Under the cylinder of a pneumatic stapler, this part closes the 28 mm bore, carries the nose and takes the piston's blank shots, about 6 kN through a ring-shaped rubber bumper whose foot rests at z 71.5 (x rearward, y across, z up from the nose tip). The head's underside lies at z 70, with M4 threads at (x, y) (−12, ±14) and (15.3, ±14); the rear nose plate's top is at z 65 and its rear face at x 4.5, where M4 screws at (y, z) (±8.2, 55.3) and 3 mm dowels at (±9, 61.8) arrive, and staple strips pass below with their crowns at z 51. A 5.7 x 1.3 mm blade runs down the axis through a loose seal of 22 x 14 x 1 mm, spent air that leaks past it must escape, other parts begin at x 12 and y −12.8 below z 58, and 200 are needed a year.

The 6 kN landing decides the material. The front screws pull 3.4 kN at 12 mm from the axis, half the bumper pushes 3 kN at 7 mm: 20 N·m, or 160 MPa in the 30 x 5 mm left beside the blade's hole. 6061 aluminium would tire; 42CrMo4 as sold carries it.

I mill plate and nose lug from one block. A 27.9 mm spigot, 1.5 mm high, centres the plate in the bore. Its pocket is 22.3 x 14.3 mm and 1.1 mm deep, so the seal can't turn but stays free by 0.1 mm. An 8 mm hole passes the blade, and a 3 mm hole to the rear face lets spent air out.

The lug is 7 mm thick. It holds the dowels, and gives the nose screws steel threads that survive repeated removal. Its underside at z 51.3 also roofs the strip, with a 0.5 mm chamfer to lead it in.

CAD program (build123d, mm):

```python
"""Base plate."""

import math
from typing import NamedTuple
from build123d import *

X = Vector(1, 0, 0)
Z = Vector(0, 0, 1)
STANDING = (Align.CENTER, Align.CENTER, Align.MIN)
SIDES = (-1, 1)
CUT = Mode.SUBTRACT
PITCH = {2: 0.4, 2.5: 0.45, 3: 0.5, 4: 0.7, 5: 0.8, 6: 1}
CLEARANCE = {2: 2.4, 2.5: 2.9, 3: 3.4, 4: 4.5, 6: 6.6}
DRILL_POINT = 118
LEAD = 0.4  # lead-in chamfer of fitted bores
PLAY = 0.1  # taken off what slides or slips into a bore
TIGHT = -0.02
CROWN_Z = 51  # top of the strip that lies on the core
ENTRY = 0.5
HEAD_Z0 = 70
FACET_X, FACET_Y = 3.7, 2
BUMPER_BORE = 28
BASE_Z, BASE_FRONT, BASE_REAR, BASE_Y, SPIGOT = 65, -17, 19.5, 19, 1.5
BASE_SPOTS = [(x, s * 14) for x in (-12, 15.3) for s in SIDES]
LUG_X, LUG_Y = 11.5, 12.5  # the base plate's lug behind the nose
BLEED_D, BLEED_Z = 3, (BASE_Z + HEAD_Z0) / 2  # lets the spent return air out rearward, as fast as the blade seal's slot passes it
ROOF_Z = CROWN_Z + 0.3  # underside of all that roofs the track
NOSE_Y = 13
NOSE_REAR = 4.5
NOSE_SCREW_Y = 9
NOSE_DOWEL_Z = 61.8
NOSE_UPPER_Z = 55.3
NOSE_SEAT_D, NOSE_SEAT_WALL = 8, 0.8  # counterbores of the upper screws, DIN 974-1 for M4
NOSE_UPPER_Y = NOSE_Y - NOSE_SEAT_WALL - NOSE_SEAT_D / 2  # a little inside the other holes, so that the counterbores keep their wall
SEAL_SIZE = (22, 14)
SEAL_R = 4
SEAL_T = 1
SEAL_PLAY = 0.15
BUMPER_Z = HEAD_Z0 + SPIGOT
PIN_D = 3


class Holes(NamedTuple):
    """A group of like holes: `spots` are their mouths, `way` leads into the piece, `deep` is the depth at full size."""
    kind: str  # drill, flat, ream, bore, tap or sink
    d: float
    spots: list
    way: Vector
    deep: float
    through: bool = False
    pitch: float = 0
    core: float = 0  # depth of the smaller drilled hole, if it goes further
    lead: float = 0

    @property
    def drill(self):
        return round(round((self.d - self.pitch) / 0.05) * 0.05, 2) if self.kind == "tap" else round(self.d - 0.2, 1) if self.kind == "ream" else self.d


def pierced(d, spots, way, deep):
    return Holes("drill", d, spots, way, deep, through=True)


def reamed(d, spots, way, deep, through=True):
    return Holes("ream", d, spots, way, deep, through, core=0 if through else deep + 0.6, lead=LEAD)


def tapped(d, spots, way, deep, through=False, pitch=0, core=0):
    pitch = pitch or PITCH[d]
    return Holes("tap", d, spots, way, deep, through, pitch, core or (0 if through else round(deep + 2 * pitch, 1)))


def point_length(d):
    return d / 2 / math.tan(math.radians(DRILL_POINT / 2))


def add_holes(table):
    for h in table:
        with Locations(*[Plane(spot, z_dir=h.way).location for spot in h.spots]):
            if h.kind == "sink":
                Cone(h.d / 2, 0, h.deep, align=STANDING, mode=CUT)
                continue
            Cylinder(h.d / 2, h.deep, align=STANDING, mode=CUT)
            if h.lead:
                Cone(h.d / 2 + h.lead, h.d / 2 - h.lead, 2 * h.lead, align=STANDING, mode=CUT)
            if h.core:
                Cylinder(h.drill / 2, h.core, align=STANDING, mode=CUT)
            if not h.through and h.kind in ("drill", "ream", "tap"):
                with Locations((0, 0, h.core or h.deep)):
                    Cone(h.drill / 2, 0, point_length(h.drill), align=STANDING, mode=CUT)


def at_z(z, spots):
    return [(x, y, z) for x, y in spots]


def nose_pair(x, z, y=NOSE_SCREW_Y):
    return [(x, s * y, z) for s in SIDES]


def upper_nose_pair(x):
    return nose_pair(x, NOSE_UPPER_Z, NOSE_UPPER_Y)


def level(z):
    return Plane.XY.offset(z)


def profile(plane, *corners):
    """A sketch through corners (u, v) or (u, v, radius)."""
    with BuildSketch(plane) as sketch:
        Polygon(*[c[:2] for c in corners], align=None)
        for c in corners:
            if len(c) > 2 and c[2]:
                fillet(sketch.vertices().sort_by_distance((*c[:2], 0))[0], c[2])
    return sketch.sketch


def rectangle(us, vs, radius=0):
    return (us[0], vs[0], radius), (us[1], vs[0], radius), (us[1], vs[1], radius), (us[0], vs[1], radius)


def panel(plane, us, vs, radius=0):
    return profile(plane, *rectangle(us, vs, radius))


def slab(xs, ys, zs, mode=Mode.ADD):
    with Locations((sum(xs) / 2, sum(ys) / 2, sum(zs) / 2)):
        Box(abs(xs[1] - xs[0]), abs(ys[1] - ys[0]), abs(zs[1] - zs[0]), mode=mode)


def disc(d, z0, z1, mode=Mode.ADD, at=(0, 0)):
    with Locations((*at, z0)):
        Cylinder(d / 2, z1 - z0, align=STANDING, mode=mode)


SEAL_Z = BUMPER_Z - SEAL_T - PLAY
BASE_HOLES = [
    pierced(8, [(0, 0, SEAL_Z)], -Z, SEAL_Z - BASE_Z),
    pierced(CLEARANCE[4], at_z(HEAD_Z0, BASE_SPOTS), -Z, HEAD_Z0 - BASE_Z),
    tapped(4, upper_nose_pair(LUG_X), -X, LUG_X - NOSE_REAR, through=True),
    reamed(PIN_D + TIGHT, nose_pair(LUG_X, NOSE_DOWEL_Z), -X, LUG_X - NOSE_REAR),
    pierced(BLEED_D, [(BASE_REAR, 0, BLEED_Z)], -X, BASE_REAR),
]


def seal_outline(plane, play=0):
    return panel(plane, *[(-size / 2 - play, size / 2 + play) for size in SEAL_SIZE], SEAL_R + play)


with BuildPart() as base:
    plan = (BASE_FRONT, -BASE_Y + FACET_Y), (BASE_FRONT + FACET_X, -BASE_Y), (BASE_REAR, -BASE_Y), (BASE_REAR, BASE_Y), (BASE_FRONT + FACET_X, BASE_Y), (BASE_FRONT, BASE_Y - FACET_Y)
    extrude(profile(level(BASE_Z), *plan), HEAD_Z0 - BASE_Z, Z)
    disc(BUMPER_BORE - PLAY, HEAD_Z0, HEAD_Z0 + SPIGOT)
    chamfer(base.edges().group_by(Axis.Z)[-1], 0.3)
    extrude(seal_outline(level(SEAL_Z), SEAL_PLAY), BUMPER_Z - SEAL_Z, Z, mode=CUT)  # keeps the blade seal's slot in line with the channel
    slab((NOSE_REAR, LUG_X), (-LUG_Y, LUG_Y), (ROOF_Z, BASE_Z))
    chamfer(base.edges().group_by(Axis.Z)[0], ENTRY)
    add_holes(BASE_HOLES)

result = base.part
```
